The upper arm of a small robot needs a hollow link between two joint ends, 150 a year. Each end is an aluminium collar with a plug, 64.38 mm across and 22 mm long, behind a shoulder 71 mm across. The shoulders face each other 204 mm apart. A 4 mm pin in each collar, 11 mm from the shoulder, sets its angle; both pins must point the same way, so that the joints' axes lie parallel. Shoulder and base drive can each put up to 150 N m on the link, as bending or as twist. A loose wiring loom with three turns of slack lies inside. The link is in view and gets touched.

For bending and twist alike, a round tube is the lightest simple section, and it leaves its middle free for the loom. I take 6061 tube of 70 mm with a 3 mm wall, which sits just inside the collars' shoulders and weighs 0.35 kg.

Each end is bored to 64.5 mm over 23 mm, so the plug has 0.12 mm of play for adhesive. There the wall is 2.75 mm, and 150 N m of bending gives 16 MPa. As twist, the same torque puts about 1 MPa of shear on the glued seat. Welding would soften the aluminium and pull the ends out of line.

The length is 204 mm, faced at both ends, because it sets the distance between the joints.

The pins only set the angle; the adhesive carries the load. Their 4.01 mm holes lie 11 mm from the ends and are reamed in one jig, so that both point the same way. The tube is sawn, bored, drilled and painted, and needs no tooling beyond that jig.

CAD program (build123d, mm):

```python
"""Upper tube."""

import math
from dataclasses import dataclass
from typing import NamedTuple
from build123d import *

LEAD_IN = 0.5  # chamfer of bores and spigots
PRESS = 0.02  # interference of a press fit
DRIVE_FIT = {14: (0.023, 0.034), 19: (0.028, 0.041), 24: (0.028, 0.041)}  # ISO 286 r6: a rotor shaft in the H7 bores of its wave generator and brake hub
ROLLER_FIT = {30: (-0.02, -0.007), 50: (-0.025, -0.009), 60: (-0.029, -0.01)}  # ISO 286 g6: an output hub in its crossed-roller bearing, which is preloaded and takes no press
UPPER_ARM = 335
WINDING_HEAD = 3
PLATE_THICK = 6
BRAKE_HEIGHT = 14
BRAKE_LUG = (7, 2)
PILLAR = 17
GAP = 0.5  # running gap inside a joint, and the encoders' reading gap
READ_HEAD = 2
RING_LIP = 0.5
HUB_FACE = -0.5
HUB_LIP = 2.5
FLEX_SEAT = 2
TUBE_WALL = 1
TUBE_STOP = 2.5


class Mouth(NamedTuple):
    """The socket in a link's end that takes a spigot; a band covers its radial screws and the dowel that clocks it."""

    neck: float
    bore: float
    depth: float
    screw: int
    screw_length: int
    screws: int


class Screws(NamedTuple):
    """Cap screws on a circle."""

    count: int
    d: int
    length: int
    circle: float


class Loom(NamedTuple):
    """Two power cores and three twisted pairs, loose and finely stranded."""

    name: str
    core: float  # over its insulation
    circle: float  # on which the five strands pass a grip


class Connector(NamedTuple):
    """A keyed right-angle power socket on a drive board, with its plug."""

    kind: str
    amps: int
    pitch: float
    pin_hole: float
    width: float
    height: float
    length: float  # mated, from the socket's pins to the end of the plug's solder cups
    at: tuple  # the middle between its pins; the plug points to -y
    plus_outside: bool


class Board(NamedTuple):
    """A round drive board."""

    name: str
    d: float
    pillar_circles: tuple
    spacer: int
    plug_r: float
    tracks: tuple  # diameters of the encoder's tracks: the output's outside, the motor's inside and outside
    bus: Connector
    loom: Loom  # the one that is plugged to it
    phase_lead: float


@dataclass(frozen=True)
class Joint:
    """One size of joint. Its axis is z, from the nose at 0 to the cap."""

    name: str
    drum: float
    room: float
    branch: float
    branch_z: float
    branch_x: float
    top: float
    rim_low: float
    rim_high: float
    mouth: Mouth
    roller_size: tuple  # the crossed-roller bearing: bore, outside, width
    race: float
    seal_size: tuple
    nut: float
    nut_pitch: float
    gear_room: float
    reducer_size: int  # its pitch circle, in tenths of an inch
    reducer: float
    spline: float
    cup: float
    flex_boss: tuple  # bore, outside
    web: float
    web_bore: float
    ring_screws: Screws
    flex_screws: Screws
    out_screws: Screws
    out_plate: float
    sleeve: float
    stator: float
    stator_length: float
    rotor: float
    rotor_seat: float
    bearing: int
    bearing_size: tuple
    shaft_bore: float
    tube: float
    loom: Loom
    brake: float
    brake_bore: float
    pillar_circle: float
    board: Board
    watts: int
    rated: float
    peak: float
    brake_torque: float
    grams: tuple  # reducer, crossed-roller bearing, motor, brake
    flat: float = 5  # the flat that lets the loom's plugs by cuts so far into the end plate
    flat_drop: float = 0  # and goes so far down the sleeve below it

    def __post_init__(self):
        (hub, roller_d, roller_width), (bore, outside, width) = self.roller_size, self.bearing_size
        tail = bore - 1
        roller_z = self.seal_size[2] + GAP
        roller_top = roller_z + roller_width
        flex_z = roller_top + HUB_LIP - FLEX_SEAT
        gear_top = flex_z + self.cup
        web_top = gear_top - self.spline
        web_z = web_top - self.web
        stator_z = web_z + self.ring_screws.length + GAP
        stator_top = stator_z + self.stator_length
        plate_d, plate_z = self.stator + 2, stator_top + GAP
        brake_z = plate_z + PLATE_THICK
        board_z = brake_z + BRAKE_LUG[1] + PILLAR
        ring_top = board_z - READ_HEAD - GAP
        self.__dict__.update(
            hub=hub, roller_d=roller_d, roller_z=roller_z, roller_top=roller_top, out_floor=HUB_FACE - self.out_plate, shim_d=self.seal_size[0] - 1,
            hub_seat=hub + sum(ROLLER_FIT[hub]) / 2, tail_seat=tail + sum(DRIVE_FIT[tail]) / 2,
            flex_z=flex_z, gear_top=gear_top, teeth=2.54 * self.reducer_size, web_top=web_top, web_z=web_z,
            journal=bore, bearing_d=outside, bearing_width=width, tail=tail, shoulder=bore + 2.5, front_bearing_z=gear_top + 4, front_boss_top=gear_top + width + 5.5,
            stator_z=stator_z, stator_top=stator_top, lead_r=min(self.board.plug_r, self.stator / 2 - 2), sleeve_top=brake_z + 1.5,
            flat_x=plate_d / 2 - self.flat, flat_z=plate_z - self.flat_drop,
            plate=plate_d, plate_z=plate_z, rear_bearing_z=plate_z - 2, boss=outside + 6, boss_top=brake_z + 1, brake_z=brake_z, brake_top=brake_z + BRAKE_HEIGHT,
            board_z=board_z, ring_top=ring_top, shaft_start=web_top + GAP, shaft_end=ring_top - 4, floor_x=self.branch_x - self.mouth.depth,
            tube_bore=self.tube - 2 * TUBE_WALL, liner_way=self.tube - 2 * TUBE_WALL + 0.2, tube_start=HUB_FACE + TUBE_STOP, tube_end=ring_top - RING_LIP,
            rim_z=(self.rim_low + self.rim_high) / 2, slant=math.degrees(math.atan2(self.rim_high - self.rim_low, self.drum)),
            rim_plane=Plane((0, 0, (self.rim_low + self.rim_high) / 2), z_dir=(self.rim_low - self.rim_high, 0, self.drum), x_dir=(self.drum, 0, self.rim_high - self.rim_low)),
        )


LARGE_LOOM, SMALL_LOOM = Loom("Large", core=2.6, circle=5.8), Loom("Small", core=1.8, circle=4.5)  # 2.5 and 1 mm2, FEP
XT60 = Connector("XT60PW", amps=30, pitch=7.2, pin_hole=2.7, width=15.5, height=8.3, length=29.5, at=(25, 14), plus_outside=False)
LARGE_BOARD = Board("Large drive board", d=78, pillar_circles=(67, 57), spacer=10, plug_r=34, tracks=(23, 24, 34), bus=XT60, loom=LARGE_LOOM, phase_lead=2)  # 1 mm2, FEP
LARGE = Joint(
    "Large", drum=98, room=90, branch=92, branch_z=56, branch_x=61, top=125, rim_low=73, rim_high=105, mouth=Mouth(90, 82, 11, 4, 10, 12),
    roller_size=(60, 90, 13), race=74, seal_size=(70, 78, 5), nut=92, nut_pitch=1, gear_room=83,
    reducer_size=25, reducer=85, spline=10, cup=34, flex_boss=(20, 40), web=5, web_bore=67,
    ring_screws=Screws(8, 4, 22, 75), flex_screws=Screws(8, 6, 12, 30), out_screws=Screws(8, 5, 16, 48), out_plate=6,
    sleeve=88, stator=80, stator_length=24, rotor=56, rotor_seat=46, bearing=6805, bearing_size=(25, 37, 7), shaft_bore=18, tube=16, loom=LARGE_LOOM,
    brake=58, brake_bore=29, pillar_circle=67, board=LARGE_BOARD, watts=400, rated=85, peak=150, brake_torque=1.5, grams=(420, 300, 480, 190), flat=9, flat_drop=WINDING_HEAD)
MEDIUM = Joint(
    "Medium", drum=90, room=82, branch=84, branch_z=53, branch_x=56, top=115, rim_low=73, rim_high=98, mouth=Mouth(82, 74, 10, 3, 10, 14),
    roller_size=(50, 80, 13), race=64, seal_size=(55, 63, 5), nut=82, nut_pitch=1, gear_room=74,
    reducer_size=20, reducer=70, spline=7.5, cup=29, flex_boss=(16, 32), web=5.5, web_bore=54,
    ring_screws=Screws(8, 3, 18, 62), flex_screws=Screws(8, 5, 12, 24), out_screws=Screws(8, 4, 14, 40), out_plate=6,
    sleeve=78, stator=70, stator_length=21, rotor=49, rotor_seat=40, bearing=6804, bearing_size=(20, 32, 7), shaft_bore=15, tube=13, loom=SMALL_LOOM,
    brake=48, brake_bore=27, pillar_circle=57, board=LARGE_BOARD, watts=220, rated=48, peak=82, brake_torque=0.8, grams=(240, 270, 320, 115))
UPPER_TUBE = 70
UPPER_WALL = 3
COLLAR_RIM, COLLAR_CONE, COLLAR_PLUG = 2, 5, 22
TUBE_SEAT, TUBE_PIN = 0.25, (4, 6)  # a tube's ends are bored so much out of its wall; the flush pin that clocks a collar


class Bore(NamedTuple):
    """A hole that starts at place and runs along its -z."""

    place: Location
    d: float
    depth: float
    kind: str = "drill"  # drill, ream or tap
    blind: bool = False
    pitch: float = 0
    sink: float = 0  # a countersink's diameter
    counter: tuple = ()  # a counterbore's diameter and depth

    @property
    def drill(self):
        return {"drill": self.d, "ream": round(self.d - 0.2, 1), "tap": round(self.d - self.pitch + 0.01, 1)}[self.kind]

    @property
    def drilled_depth(self):
        return self.depth + self.blind * {"drill": 0, "ream": 1, "tap": 2.5 * self.pitch}[self.kind]


def through(places, d, depth, kind="drill"):
    return [Bore(p, d, depth, kind) for p in places]


def broken(points):
    """The corners of an outline; a third number breaks that corner with a chamfer."""
    corners = []
    for before, (a, b, *cut), after in zip(points[-1:] + points[:-1], points, points[1:] + points[:1]):
        for u, v, *_ in (before, after) if cut else ():
            share = cut[0] / math.hypot(u - a, v - b)
            corners.append((a + (u - a) * share, b + (v - b) * share))
        corners += [] if cut else [(a, b)]
    return corners


def half_section(points):
    """The face that is revolved about z, from (radius, z) corners."""
    return Face(Wire.make_polygon([(r, 0, z) for r, z in broken(list(points))]))


def drill(holes):
    """Cuts the holes out of the piece that is being built."""
    tools = []
    for h in holes:
        air = 1 if h.sink else 0.3
        wall = [(h.d / 2, air)]
        if h.sink:
            wall = [(h.sink / 2 + air, air), (h.d / 2, (h.d - h.sink) / 2)]
        if h.counter:
            wall = [(h.counter[0] / 2, air), (h.counter[0] / 2, -h.counter[1]), (h.d / 2, -h.counter[1])]
        wall.append((h.d / 2, -h.depth))
        if h.drilled_depth > h.depth:
            wall += [(h.drill / 2, -h.depth), (h.drill / 2, -h.drilled_depth)]
        point = 0.3 * h.drill * h.blind
        tools.append(h.place * Solid.revolve(half_section([(0, air), *wall, (0, -h.drilled_depth - point)]), 360, Axis.Z))
    add(tools, mode=Mode.SUBTRACT)


COLLAR_FACE = COLLAR_RIM + COLLAR_CONE
UPPER_TUBE_LENGTH = UPPER_ARM - LARGE.branch_x - MEDIUM.branch_x - 2 * COLLAR_FACE


def pin_place(d, z, turn=0):
    return Rot(0, 0, turn) * Pos(d / 2, 0, z) * Rot(0, 90, 0)


def tube_profile(d, wall, length):
    bore, seat, depth = d / 2 - wall, d / 2 - wall + TUBE_SEAT, COLLAR_PLUG + 1
    return [(seat, 0, LEAD_IN), (d / 2, 0), (d / 2, length), (seat, length, LEAD_IN), (seat, length - depth), (bore, length - depth - 1), (bore, depth + 1), (seat, depth)]


def tube_holes(d, wall, length, turn):
    """Both are reamed in one jig, so that the joints at the tube's ends lie parallel."""
    return through([pin_place(d, COLLAR_PLUG / 2), pin_place(d, length - COLLAR_PLUG / 2, turn)], TUBE_PIN[0] + PRESS / 2, wall + 0.5, "ream")


UPPER_TUBE_HOLES = tube_holes(UPPER_TUBE, UPPER_WALL, UPPER_TUBE_LENGTH, 0)

with BuildPart() as tube:
    revolve(half_section(tube_profile(UPPER_TUBE, UPPER_WALL, UPPER_TUBE_LENGTH)), Axis.Z)
    drill(UPPER_TUBE_HOLES)

result = tube.part
```
